Below its blade rows, a turbomolecular pump needs a fixed ring that works with a smooth spinning sleeve to drive gas down to the exhaust.

Heights are from the top of the base's spigot.
- Sleeve: 213 mm across, exposed from 5 to 80 mm, 30,000 rpm anticlockwise seen from above. Its radius grows about 0.6 mm at speed; keep about 0.5 mm of gap then.
- Rotor skirt above it: 216 mm across at 80 mm, 218 mm from 90 to 94 mm.
- Base: spigot bore 266 mm, 10 mm deep. A ring channel below, 130 to 236 mm across, takes the gas.
- Casing bore: 285 mm.
- On top: a stator rim, 262 to 276 mm across, at 98.5 mm. A spacer's skirt, 276.1 mm inside and 284 mm outside, comes down to 96.5 mm and must be centred.
- The stack above presses down with about 4 kN.
- The rotor reaches 120 °C and loses heat mostly by radiation.
- Wanted: foreline pressure up to 1,500 Pa.
- Mildly corrosive gas. 400 a year.

- **Grooves:** six, cut like a left-hand thread with a lead of 171 mm. The sleeve turns anticlockwise, so it pushes gas down them. They are 6.4 mm deep between unbroken ribs 4 mm high along the axis, and open straight above the base's channel.
- **Gap:** the 215.2 mm bore leaves 1.1 mm at rest and about 0.5 mm at speed. Near the top it widens to follow the rotor's skirt.
- **Body:** 6061-T6, turned, with the grooves chased on the lathe. Behind them 28 mm of solid metal reaches out to 284 mm diameter. It conducts heat down to the base and stands between a broken sleeve and the casing.
- **Seats:** a 265.9 mm register, 5 mm deep, centres the ring in the base. A 276 mm step on top centres the first spacer.
- **Finish:** black nickel takes up the rotor's radiation and resists the gas.
- **Foreline pressure: missed.** The estimate is 150 to 220 Pa against 1,500, to be tested. Wider ribs and shallower grooves might reach 600 Pa but would choke the flow.

The part in build123d (millimetres):

```python
"""Drag stator. It is built with its underside at z = 0, which lies 5 mm below the top of the base's spigot.

Names ending in _Z are heights over the floor under the pump; the spigot's top is at 168.
"""

from math import dist, radians, tan
from build123d import *

EDGE = 0.5  # chamfer on turned edges
SLIP = 0.025  # radial play of bonded seats
REGISTER = 0.01  # radial play of the registers between sensors and touchdown bearings
SHRINK = 0.03  # radial interference of the rings on the shaft; seats and bores are ground
TOP_Z, FLANGE_R, FLANGE_T, INLET_R = 411.5, 167.5, 16, 130.5
BARREL_R, NECK_Z, BORE_R, WELD_SEAT, WELD_VEE = 149, 372, 142.5, 2, 3
NECK_R, NECK_BORE_R, SHOULDER_Z = 143, 138.5, 370
JOINT_Z, FOOT_T = 155, 16  # the foot seats on the base; its screws are A4-80, at 9 Nm
FLANGE_Z = TOP_Z - FLANGE_T
BARREL_Z, STACK_TOP_Z = JOINT_Z + FOOT_T - WELD_SEAT, FLANGE_Z + WELD_SEAT
ROTOR_Z = 248
DISC_Z = 258
DISC_R = 109
SKIRT_R = 108
BELL_Z = 305.5
CROWN_R = 46
HUB_Z = 322
PILOT_R = 14
PILOT_SEAT = 8
SLEEVE_Z, SLEEVE_R, SLEEVE_T = 173, 106.5, 2  # glass fibre grows more than the rotor, so it sits inside the skirt and speed presses it home
LOW_ROW, MID_ROW, SECOND_ROW, FIRST_ROW = (6, 81.5, 32), (6, 81.5, 40), (8.5, 62.5, 40), (8.5, 60, 40)
STATOR_Z = [266.5, 282.5, 298.5, 314.5, 333.5, 358]
STATOR_ROWS = [LOW_ROW, LOW_ROW, MID_ROW, MID_ROW, SECOND_ROW, FIRST_ROW]
SHROUD_R, RIM_R, STACK_R, STEP, RIM_PLAY = 131, 138, 142, 2, 0.05
SPACER_Z = [z + row[0] for z, row in zip(STATOR_Z, STATOR_ROWS)]
STACK_RING, STACK_GAP, STACK_REBATE = (266, 4), 0.5, 2.7  # an O-ring presses the stack down with about 4 kN and takes up its growth
SPACER_H = [top - z for z, top in zip(SPACER_Z, STATOR_Z[1:] + [STACK_TOP_Z - STACK_GAP])]
DRAG_Z, DRAG_H, DRAG_GAP = 163, 99, 1.1  # at full speed the sleeve grows 0.6 and leaves a gap of 0.5
DRAG_R, STARTS, LEAD, RIB = SLEEVE_R + DRAG_GAP, 6, 171, 4
DRAG_ROOT_R = 114
BASE_Z, BASE_R = 93, 160
SPIGOT_Z, SPIGOT_R, SPIGOT_BORE_R = 168, BORE_R - 0.1, 133
GLAND_Z = 159
GLAND_W = 4
GLAND_R = BORE_R - 2.3
CHANNEL_Z = 147
BOSS_Z = 158
BOSS_R = 65
LIP_R = 21
RELIEF_Z, RELIEF_R, WELL_Z, WELL_R = 104, 125, 109.3, 66
COVER_Z = 88
COVER_T = 8
COVER_R = 150
EXHAUST_END = 181
EXHAUST_FLAT = 157.5
KF_R, KF_RIM, KF_RECESS_R, KF_RECESS, KF_TAPER, KF_TUBE_R, KF_BORE_R = 27.5, 3, 20.6, 2.5, 15, 22, 19
STUB_L = EXHAUST_END - EXHAUST_FLAT
STUB_PLATE = 54
STUB_T = 5
COLUMN_R, COLUMN_BORE_R, COLUMN_FOOT_R, COLUMN_FOOT_Z, ROOM_Z, BELL_GAP = 65, 49, 78, 180, 162, 2.5
UPPER_BEARING, UPPER_BEARING_Z = (60, 85, 13), 304
LOWER_BEARING, LOWER_BEARING_Z = (25, 47, 12), 130
CAP_Z, CAP_TOP_Z, CAP_SEAT_R, CAP_LIP_R, CAP_ROOM = 300, HUB_Z - BELL_GAP, 52, 39.5, 0.7  # room for the scatter in height of the laminated cores
CAP_LIP_Z = UPPER_BEARING_Z + UPPER_BEARING[2] + CAP_ROOM
RETAINER_H, SENSOR_H, SHORT_RING, LONG_RING, UPPER_H, MOTOR_H, LOWER_H = 8, 8, 6, 18.5, 22, 32, 14
RETAINER_Z = UPPER_BEARING_Z - RETAINER_H
UPPER_Z = RETAINER_Z - SENSOR_H - SHORT_RING - UPPER_H
MOTOR_Z = UPPER_Z - LONG_RING - MOTOR_H
LOWER_Z = MOTOR_Z - LONG_RING - LOWER_H
RING_R = COLUMN_BORE_R - SLIP
RING_BORE_R = 46
TOUCH, TOUCH_AXIAL, THRUST_GAP = 0.15, 0.2, 0.5  # play in the touchdown bearings; magnetic gap
JOURNAL_R, SHAFT_R, MAGNET_R, TARGET_H, OVERHANG = UPPER_BEARING[0] / 2 - TOUCH, 23, 25.5, 14, 1
SHAFT_SLEEVE_H = LONG_RING - OVERHANG
HEAD_Z = UPPER_Z + UPPER_H + OVERHANG + TARGET_H
SHAFT_Z = 109
COLLAR_R = 15
SEAT_R = 9
NUT_D = 16
THRUST_Z, THRUST_T, THRUST_R = 118.5, 5, 41
PAIR_TOP_Z = LOWER_BEARING_Z + 2 * LOWER_BEARING[2]
YOKE_GAP = 0.3  # the yokes stand clear of the base, so their screws clamp the lower bearings against its lip
YOKE_R, YOKE_BORE_R, YOKE_NECK_R, YOKE_TOP_Z, YOKE_Z, YOKE_FLANGE_R, YOKE_FLANGE_T = 45, 20, 28, 144, 104, 55, 5
LOWER_POLE_Z, UPPER_POLE_Z = THRUST_Z - THRUST_GAP, THRUST_Z + THRUST_T + THRUST_GAP
CARRIER_R = 30
CARRIER_T = 4
CARRIER_BOSS = 3


def lowered(z, *points):
    return [(p[0], p[1] - z, *p[2:]) for p in points]


def ring(bore, outside, height):
    return [(bore, 0), (outside, 0), (outside, height), (bore, height)]


def spacer_section(row):
    """The skirt goes round the stator's rim and centres on the step of the ring below."""
    height, skirt = SPACER_H[row], STATOR_ROWS[row][0] + STEP
    return [(SHROUD_R, 0), (RIM_R + RIM_PLAY, 0), (RIM_R + RIM_PLAY, -skirt), (STACK_R, -skirt), (STACK_R, height - STEP - EDGE),
            (RIM_R, height - STEP - EDGE), (RIM_R, height), (SHROUD_R, height)]


def top_spacer_section():
    """It steps in under the casing's neck, and has a rebate for the O-ring."""
    height, rebate = SPACER_H[-1], STACK_RING[0] / 2
    return spacer_section(-1)[:4] + [(STACK_R, 0), (RIM_R, SHOULDER_Z - STACK_GAP - SPACER_Z[-1]), (RIM_R, height - STACK_REBATE), (rebate, height - STACK_REBATE), (rebate, height), (SHROUD_R, height)]


KF_BACK = STUB_L - KF_RIM - (KF_R - KF_TUBE_R) * tan(radians(KF_TAPER))
SECTION = {
    "inlet_flange": [(INLET_R, WELD_SEAT), (NECK_R + SLIP, WELD_SEAT), (NECK_R + SLIP, 0), (FLANGE_R, 0, 1), (FLANGE_R, FLANGE_T, 1), (INLET_R, FLANGE_T)],
    "barrel": lowered(BARREL_Z, (BORE_R, BARREL_Z, 1.5 * WELD_VEE), (BARREL_R, BARREL_Z), (BARREL_R, NECK_Z), (NECK_R, NECK_Z + 2), (NECK_R, STACK_TOP_Z),
                      (NECK_BORE_R, STACK_TOP_Z, WELD_VEE), (NECK_BORE_R, SHOULDER_Z, 0), (BORE_R, SHOULDER_Z)),
    "foot_flange": [(BORE_R + 1, 0), (BASE_R, 0), (BASE_R, FOOT_T), (BARREL_R + SLIP, FOOT_T, 0.3), (BARREL_R + SLIP, FOOT_T - WELD_SEAT),
                    (BORE_R, FOOT_T - WELD_SEAT, WELD_VEE / 2), (BORE_R, 2.5)],
    "drag_sleeve": ring(SLEEVE_R - SLEEVE_T, SLEEVE_R, DISC_Z - SLEEVE_Z),
    "drag_stator": lowered(DRAG_Z, (DRAG_R, DRAG_Z, 0), (SPIGOT_BORE_R - 2 * SLIP, DRAG_Z), (SPIGOT_BORE_R - 2 * SLIP, SPIGOT_Z), (STACK_R, SPIGOT_Z),
                           (STACK_R, STATOR_Z[0] - STEP - EDGE), (RIM_R, STATOR_Z[0] - STEP - EDGE), (RIM_R, STATOR_Z[0]), (SHROUD_R, STATOR_Z[0]),
                           (SHROUD_R - 8, DRAG_Z + DRAG_H), (DISC_R + DRAG_GAP, DRAG_Z + DRAG_H, 0), (SKIRT_R + DRAG_GAP, ROTOR_Z - 2), (DRAG_R, ROTOR_Z - 4)),
    "base": lowered(BASE_Z, (COVER_R + EDGE, BASE_Z), (BASE_R, BASE_Z), (BASE_R, JOINT_Z), (SPIGOT_R, JOINT_Z), (SPIGOT_R, GLAND_Z, 0), (GLAND_R, GLAND_Z),
                    (GLAND_R, GLAND_Z + GLAND_W), (SPIGOT_R, GLAND_Z + GLAND_W, 0), (SPIGOT_R, SPIGOT_Z), (SPIGOT_BORE_R, SPIGOT_Z), (SPIGOT_BORE_R, BOSS_Z),
                    (LIP_R, BOSS_Z), (LIP_R, PAIR_TOP_Z), (YOKE_NECK_R + EDGE, PAIR_TOP_Z), (YOKE_NECK_R + EDGE, YOKE_TOP_Z + YOKE_GAP), (YOKE_R, YOKE_TOP_Z + YOKE_GAP),
                    (YOKE_R, WELL_Z), (WELL_R, WELL_Z), (WELL_R, RELIEF_Z), (RELIEF_R, RELIEF_Z), (RELIEF_R, COVER_Z + COVER_T), (COVER_R + EDGE, COVER_Z + COVER_T)),
    "column": lowered(CHANNEL_Z, (BOSS_R + REGISTER, CHANNEL_Z), (COLUMN_FOOT_R, CHANNEL_Z), (COLUMN_FOOT_R, COLUMN_FOOT_Z), (COLUMN_R, COLUMN_FOOT_Z), (COLUMN_R, CAP_Z),
                      (CAP_SEAT_R - REGISTER, CAP_Z), (CAP_SEAT_R - REGISTER, CAP_Z + 3), (COLUMN_BORE_R, CAP_Z + 3), (COLUMN_BORE_R, LOWER_Z), (RING_BORE_R, LOWER_Z),
                      (RING_BORE_R, LOWER_Z - SHORT_RING), (COLUMN_BORE_R, LOWER_Z - SHORT_RING), (COLUMN_BORE_R, ROOM_Z), (BOSS_R + REGISTER, ROOM_Z)),
    "bearing_cap": lowered(CAP_Z, (CAP_SEAT_R, CAP_Z), (COLUMN_R, CAP_Z), (COLUMN_R, BELL_Z - 2), (CROWN_R - 1, CAP_TOP_Z), (CAP_LIP_R, CAP_TOP_Z), (CAP_LIP_R, CAP_LIP_Z),
                           (UPPER_BEARING[1] / 2, CAP_LIP_Z), (UPPER_BEARING[1] / 2, UPPER_BEARING_Z + CAP_ROOM), (CAP_SEAT_R, UPPER_BEARING_Z + CAP_ROOM)),
    "shaft": lowered(SHAFT_Z, (0, SHAFT_Z), (NUT_D / 2, SHAFT_Z, 1), (NUT_D / 2, THRUST_Z + 3), (SEAT_R - 0.01, THRUST_Z + 3, 0.3), (SEAT_R - 0.01, LOWER_BEARING_Z - TOUCH_AXIAL),
                     (LOWER_BEARING[0] / 2 - TOUCH, LOWER_BEARING_Z - TOUCH_AXIAL), (LOWER_BEARING[0] / 2 - TOUCH, PAIR_TOP_Z + TOUCH_AXIAL),
                     (COLLAR_R, PAIR_TOP_Z + TOUCH_AXIAL), (COLLAR_R, ROOM_Z - 1), (SHAFT_R, ROOM_Z - 1, 1), (SHAFT_R, HEAD_Z), (JOURNAL_R, HEAD_Z), (JOURNAL_R, HUB_Z),
                     (PILOT_R, HUB_Z), (PILOT_R, HUB_Z - PILOT_SEAT), (0, HUB_Z - PILOT_SEAT)),
    "target_ring": ring(SHAFT_R - SHRINK, JOURNAL_R, TARGET_H),
    "shaft_sleeve": ring(SHAFT_R - SHRINK, JOURNAL_R, SHAFT_SLEEVE_H),
    "magnet_jacket": ring(MAGNET_R - SHRINK, JOURNAL_R, MOTOR_H),
    "thrust_disc": lowered(THRUST_Z, (SEAT_R, THRUST_Z), (THRUST_R, THRUST_Z), (THRUST_R, THRUST_Z + THRUST_T), (COLLAR_R, THRUST_Z + THRUST_T),
                           (COLLAR_R, LOWER_BEARING_Z - TOUCH_AXIAL), (SEAT_R, LOWER_BEARING_Z - TOUCH_AXIAL)),
    "target_nut": ring(NUT_D / 2, COLLAR_R, THRUST_Z - SHAFT_Z),
    "upper_yoke": lowered(UPPER_POLE_Z, (YOKE_BORE_R, UPPER_POLE_Z), (YOKE_R - REGISTER, UPPER_POLE_Z), (YOKE_R - REGISTER, YOKE_TOP_Z), (YOKE_NECK_R, YOKE_TOP_Z),
                          (YOKE_NECK_R, PAIR_TOP_Z - EDGE), (LOWER_BEARING[1] / 2, PAIR_TOP_Z - EDGE), (LOWER_BEARING[1] / 2, LOWER_BEARING_Z), (YOKE_BORE_R, LOWER_BEARING_Z)),
    "lower_yoke": [(YOKE_BORE_R, 0), (YOKE_FLANGE_R, 0), (YOKE_FLANGE_R, YOKE_FLANGE_T), (YOKE_R - 2 * SLIP, YOKE_FLANGE_T), (YOKE_R - 2 * SLIP, LOWER_POLE_Z - YOKE_Z),
                   (YOKE_BORE_R, LOWER_POLE_Z - YOKE_Z)],
    "yoke_spacer": ring(THRUST_R + 1, YOKE_R - 2 * SLIP, UPPER_POLE_Z - LOWER_POLE_Z),
    "sensor_carrier": [(0, 0), (CARRIER_R, 0), (CARRIER_R, CARRIER_T), (YOKE_BORE_R - SLIP, CARRIER_T), (YOKE_BORE_R - SLIP, CARRIER_T + CARRIER_BOSS), (0, CARRIER_T + CARRIER_BOSS)],
    "bearing_retainer": ring(CAP_LIP_R, RING_R, RETAINER_H),
    "short_ring": ring(RING_BORE_R, RING_R, SHORT_RING),
    "long_ring": ring(RING_BORE_R, RING_R, LONG_RING),
    "exhaust_stub": [(KF_BORE_R, 0), (STUB_PLATE * 0.7, 0, 0), (STUB_PLATE * 0.7, STUB_T, 0), (KF_TUBE_R, STUB_T), (KF_TUBE_R, KF_BACK), (KF_R, STUB_L - KF_RIM),
                     (KF_R, STUB_L, 0.2), (KF_RECESS_R, STUB_L, 0.2), (KF_RECESS_R, STUB_L - KF_RECESS), (KF_BORE_R, STUB_L - KF_RECESS)],
    "low_spacer": spacer_section(0), "vented_spacer": spacer_section(3), "high_spacer": spacer_section(4), "top_spacer": top_spacer_section(),
}


def chamfered(section):
    """The section's points, with its square outer corners broken."""
    points = []
    for a, b, c in zip(section[-1:] + section[:-1], section, section[1:] + section[:1]):
        back, on = [[(p[k] - b[k]) / dist(p[:2], b[:2]) for k in (0, 1)] for p in (a, c)]
        square = b[0] > 0 and on[0] * back[1] - on[1] * back[0] > 0.999
        size = b[2] if len(b) > 2 else EDGE * square
        points += [(b[0] + size * way[0], b[1] + size * way[1]) for way in (back, on)] if size else [b[:2]]
    return points


def turned(section):
    with BuildPart() as piece:
        with BuildSketch(Plane.XZ):
            Polygon(*chamfered(section), align=None)
        revolve(axis=Axis.Z)
    return piece.part


def annulus(bore, outside, height):
    with BuildPart() as piece:
        with BuildSketch():
            Circle(outside)
            Circle(bore, mode=Mode.SUBTRACT)
        extrude(amount=height)
    return piece.part


with BuildPart() as rib:
    with BuildLine():
        Helix(LEAD, DRAG_H + 4 * RIB, DRAG_R, center=(0, 0, -2 * RIB), lefthand=True)
    with BuildSketch(Plane.XZ), Locations((DRAG_R + 4, -2 * RIB)):
        Rectangle(14, RIB)
    sweep(is_frenet=True)
with BuildPart() as grooves:
    add(annulus(DRAG_R - 1, DRAG_ROOT_R, DRAG_H))
    with PolarLocations(0, STARTS):
        add(rib.part, mode=Mode.SUBTRACT)
with BuildPart() as stator:
    add(turned(SECTION["drag_stator"]))
    add(grooves.part, mode=Mode.SUBTRACT)

result = stator.part
```
